Between a stainless steel chamber and the painted cabinet round it, a surround must close the gap and give the lid's gasket a seat. All lies on a 10 degree slope, measured from the middle of its rear edge: the cabinet is 1,030 mm wide and 772 mm deep with 40 mm corner radii, the chamber's mouth is 820 mm wide and reaches from 108 to 731 mm, and the gasket covers a band from 2 to 21 mm outside it. A 10 mm push rod comes up 447 mm to the user's right and 309 mm forwards, a lid switch with a 12 mm neck sits 447 mm to the left and 140 mm forwards, and the hinge's seven M6 screws, 147 mm apart, enter through the rear wall 19 mm below the edge, with a pull of about 1,200 N from two gas springs of 606 N. On each side, 497 mm from the middle, two M5 screws hold a spring's foot, 57 and 83 mm forwards, and a third, 132 mm forwards, holds the surround down to a block welded in the cabinet. An M4 earth screw sits 440 mm to the left and 50 mm forwards. It is wiped with water and ethanol; 300 are needed a year.

The seat must be welded tight to the chamber and wiped for years, so it is stainless steel too, 2 mm thick and uncoated. It is laser-cut as a ring and folded once.

The ring is 105 mm wide at the sides, 108 mm at the rear and 41 mm in front. Every hole lies outside the gasket's band, so none lets room air into the chamber. The nearest, the rod's 14 mm hole, starts 9 mm beyond it.

At the rear, a flange 930 mm long folds down just inside the cabinet wall. Its seven 8.7 mm holes hold M6 clinch nuts, and the hinge screws clamp wall and flange together. On average a screw takes 1,200 / 7 = 170 N, the outer ones more. The ring's rear edge is cut back by 10 mm over 935 mm, so that the fold ends clear of the flat corners.

Smaller holes pass the screws of the gas springs' feet, the two that hold the ring down and an earth screw.

CAD program (CadQuery, mm):

```python
"""Rim, as it sits in the product: the origin is on the floor under the cabinet's middle, x points to the user's left, y forwards and z up.
The middle of the sloping top's rear edge is at (0, REAR_Y, TOP_Z)."""

from math import cos, radians, sin, tan
import cadquery as cq


def grid(us, vs, centre=(0, 0)):
    return [(centre[0] + u, centre[1] + v) for v in vs for u in us]


def row(count, pitch):
    return [(k - (count - 1) / 2) * pitch for k in range(count)]


CAB_W = 1030
CAB_D = 760
CAB_R = 40
SHEET = 1.5
TOP_Z = 807
SLOPE = 10
REAR_Y = -CAB_D / 2
HINGE_X = row(7, 147)
HINGE_SCREW_Z = 788
LINER_X = 410
LINER_BACK = -274
LINER_FRONT = 340
RIM_T = 2
LIFT_X = -447
ROD_Y = -75
ROD_D = 10
STRUT_FOOT = (70, 9.5)
LUG_HOLES = (-13, 13)
STRUT_PAD, STRUT_BLOCK, STRUT_BLOCK_Y, RIM_HOLE = (4, 104, 40), (25, 96, 12), 96, 36  # welded in the cabinet, they also hold the rim down
STRUT_PAD_X = CAB_W / 2 - SHEET - STRUT_PAD[0] / 2
STRUT_BLOCK_X = STRUT_PAD_X - (STRUT_PAD[0] + STRUT_BLOCK[0]) / 2
LUG_SCREWS = grid((-STRUT_BLOCK_X, STRUT_BLOCK_X), LUG_HOLES, (0, STRUT_FOOT[0]))
RIM_SCREWS, RIM_EARTH_AT = grid((-STRUT_BLOCK_X, STRUT_BLOCK_X), (STRUT_BLOCK_Y + RIM_HOLE,)), (440, 50)
REED_AT = (447, 140)


def slant(y, z):
    """The cabinet's y and z of a point given in the sloping top."""
    a = radians(SLOPE)
    return REAR_Y + y * cos(a) + z * sin(a), TOP_Z - y * sin(a) + z * cos(a)


def top_at(y):
    return TOP_Z - (y - REAR_Y) * tan(radians(SLOPE))


def rod_at(z):
    """Where the push rod crosses the slant at the height z."""
    return LIFT_X, (ROD_Y - REAR_Y - z * sin(radians(SLOPE))) / cos(radians(SLOPE))


RIM_D = CAB_D / cos(radians(SLOPE))
WELL_Y = [(y - REAR_Y) / cos(radians(SLOPE)) for y in (LINER_BACK, LINER_FRONT)]

# the plate, drawn flat and then tilted onto the sloping top
well = (
    cq.Workplane("XY")
    .center(0, sum(WELL_Y) / 2)
    .rect(2 * LINER_X, WELL_Y[1] - WELL_Y[0])
    .extrude(RIM_T)
    .edges("|Z")
    .fillet(1)
)
plate = (
    cq.Workplane("XY")
    .center(0, RIM_D / 2)
    .rect(CAB_W, RIM_D)
    .extrude(RIM_T)
    .edges("|Z")
    .fillet(CAB_R)
    .cut(cq.Workplane("XY").rect(935, 20).extrude(RIM_T))
    .cut(well)
)
plate = (
    plate.faces(">Z")
    .workplane(origin=(0, 0, 0))
    .pushPoints(RIM_SCREWS + LUG_SCREWS)
    .hole(5.5)
    .pushPoints([RIM_EARTH_AT])
    .hole(4.5)
    .pushPoints([rod_at(RIM_T / 2)])
    .hole(ROD_D + 4)
    .pushPoints([REED_AT])
    .hole(12.3)
    .rotate((0, 0, 0), (1, 0, 0), -SLOPE)
    .translate((0, REAR_Y, TOP_Z))
)

# the bent hinge flange along the rear
y_out = REAR_Y + SHEET + 0.1
y_in = y_out + RIM_T
outer = (y_out, top_at(y_out) + RIM_T / cos(radians(SLOPE)))
inner = (y_in, top_at(y_in))
flange = (
    cq.Workplane("YZ")
    .polyline([
        (y_out, HINGE_SCREW_Z - 16),
        outer,
        slant(20, RIM_T),
        slant(20, 0),
        inner,
        (y_in, HINGE_SCREW_Z - 16),
    ])
    .close()
    .extrude(465, both=True)
    .edges(cq.selectors.NearestToPointSelector((0, *inner)))
    .fillet(RIM_T)
    .edges(cq.selectors.NearestToPointSelector((0, *outer)))
    .fillet(2 * RIM_T)
)
hinge_holes = (
    cq.Workplane("XZ", origin=(0, REAR_Y, 0))
    .pushPoints(grid(HINGE_X, (HINGE_SCREW_Z,)))
    .circle(8.7 / 2)
    .extrude(10, both=True)
)

result = plate.union(flange).cut(hinge_holes)
```
